**Background:** A rotary pump draws on a diffusion pump through a KF25 quick-clamp joint. This part is the diffusion pump's half of that joint, on top of its condenser.

**Requirements**
- KF25 face: rim 40 mm across and 3 mm thick at its edge, with a back that slopes at 15° for the clamp. The centring ring needs a recess 26.2 mm across and 2.5 mm deep. Behind the rim the tube may be 28 mm across at most.
- The sealing face lies 26 mm above the condenser's stainless lid, parallel to it.
- The lid is 3.04 mm thick and has a 26.7 mm hole. Nothing should project below it.
- Gas passes at up to 0.5 mbar, so the way through needs at least 450 mm².
- 1 bar from outside; helium-tight. Oil vapour inside, and no zinc, paint or leaded brass.
- 300 a year.

KF25 fixes the face, so the choices lie in the tube behind it. At the full 28 mm outside and 24 mm inside it has a 2 mm wall, and the bore gives the gas 452 mm². The 24 mm bore also leaves a 1.1 mm ledge under the centring ring's recess.

At the lower end the tube steps down to a 26.5 mm spigot, 3.04 mm long. It centres the part in the lid's hole with 0.1 mm of play on each side and ends level with the lid's underside, so nothing projects below it. The shoulder above it rests on the lid, which sets the height and keeps the face parallel.

Between the sloped back and the lid, 21 mm of plain tube leaves room for the clamp.

The part is turned from 304L bar. The tube comes first and the sealing face last, so that no later chucking marks it. 304L welds to the lid and stays bare.

CAD program (build123d, mm):

```python
"""Outlet flange. z = 0 is the sealing face, and z points up; the lid's top lies at z = -26."""

from math import radians, tan
from build123d import *

PLATE = 3.04
KF_D, KF_RIM, KF_RECESS, KF_DEPTH, KF_TUBE, KF_BORE, KF_H, KF_SPIGOT = 40, 3, 26.2, 2.5, 28, 24, 26, 26.5
KF_OUT = [(KF_D / 2, 0), (KF_D / 2, -KF_RIM), (KF_TUBE / 2, -KF_RIM - (KF_D - KF_TUBE) / 2 * tan(radians(15))), (KF_TUBE / 2, -KF_H), (KF_SPIGOT / 2, -KF_H), (KF_SPIGOT / 2, -KF_H - PLATE)]
KF_IN = [(KF_RECESS / 2, 0), (KF_RECESS / 2, -KF_DEPTH), (KF_BORE / 2, -KF_DEPTH), (KF_BORE / 2, -KF_H - PLATE)]
outside = KF_OUT
inside = KF_IN

inside = inside or [(0, outside[0][1]), (0, outside[-1][1])]
with BuildPart() as part:
    with BuildSketch(Plane.XZ):
        Polygon(*outside, *inside[::-1], align=None)
    revolve(axis=Axis.Z)

result = part.part
```
